One shaft drives two toothed belts that pull a carriage from both sides. The carriage must stay square, so the belts have to move together.

Lengths are from the machine's centre line. The 6001 bearings (12 × 28 × 8 mm) sit at ±235 to ±243 mm. Inside them, the belt pulleys fill ±206 to ±234 mm, with their belts centred at ±216 mm; their radius is 14.3 mm at the belt's pitch line. The driven pulley sits outside on the left, from -246 to -274 mm, with its belt centred at -264 mm and a radius of 44.6 mm. All three have 12 mm bores and take 4 × 4 × 20 mm keys. Between the belt pulleys, the shaft passes through guard slots 20 mm wide.

The motor brings 17 N·m at peak; its belt then pulls the shaft backwards and the carriage's belts pull it forwards. Holding the carriage at rest takes 10.5 N·m, half to each belt. Quantity: 150 a year.

Stiffness between the belts sets the middle. Half the holding torque, 5.3 N·m, reaches the far belt through 412 mm of shaft. At 16 mm diameter the twist is 0.06 mm at the belt; at 12 mm it would be 0.19 mm. A 16 mm body also clears the guard slots by 2 mm.

The body ends at ±206 mm, and its shoulders locate the belt pulleys. From there out the shaft is 12 mm for pulleys and bearings.

The weakest section is the keyway under the left belt pulley. At peak torque the belts bend it with up to 594 × 0.023 + 381 × 0.025 = 23 N·m. Taken as a 9.5 mm round, it sees 276 MPa in bending and at most 101 MPa in shear, about 330 MPa together, so I use C45 rather than plain mild steel. The belts' pretension comes on top, so fatigue at this keyway is to be tested.

The shaft is turned from bright bar and blackened. The three keyways, 2.5 mm deep, are milled in line, which keeps the belt pulleys' teeth in step.

The model, in CadQuery:

```python
"""Cross shaft."""

import cadquery as cq

SIDES = (-1, 1)  # left, right
LARGE_BEARING = (12, 28, 8)
PLATE_IN, PLATE_T = 235, 10
PLATE_OUT = PLATE_IN + PLATE_T
SHOULDER_D = 16
CROSS_BODY_Y = 206
PULLEY_Y, KEY, KEY_L = -PLATE_OUT - 1, 4, 20

SHAFT_LEFT, SHAFT_RIGHT = PULLEY_Y - 28, PLATE_OUT
KEY_Y = [PULLEY_Y - 2 - KEY_L / 2, *[s * (PLATE_IN - 3 - KEY_L / 2) for s in SIDES]]


def stepped(left, right, *steps):
    """A shaft along y with 12 mm journals; steps are (radius, y) from its middle outward."""
    r = LARGE_BEARING[0] / 2
    end = lambda y: [(r, abs(y) - 0.5), (r - 0.5, abs(y)), (0, abs(y))]
    profile = [(a, -y) for a, y in (*steps, *end(left))][::-1] + [*steps, *end(right)]
    return cq.Workplane("XY").polyline(profile).close().revolve(360, (0, 0, 0), (0, 1, 0))


r = LARGE_BEARING[0] / 2
shaft = stepped(SHAFT_LEFT, SHAFT_RIGHT, (SHOULDER_D / 2, CROSS_BODY_Y), (r, CROSS_BODY_Y))

# keyways to DIN 6885
keyways = (
    cq.Workplane("XY")
    .workplane(offset=r - 2.5)
    .pushPoints([(0, y) for y in KEY_Y])
    .slot2D(KEY_L, KEY, 90)
    .extrude(KEY)
)

result = shaft.cut(keyways)
```
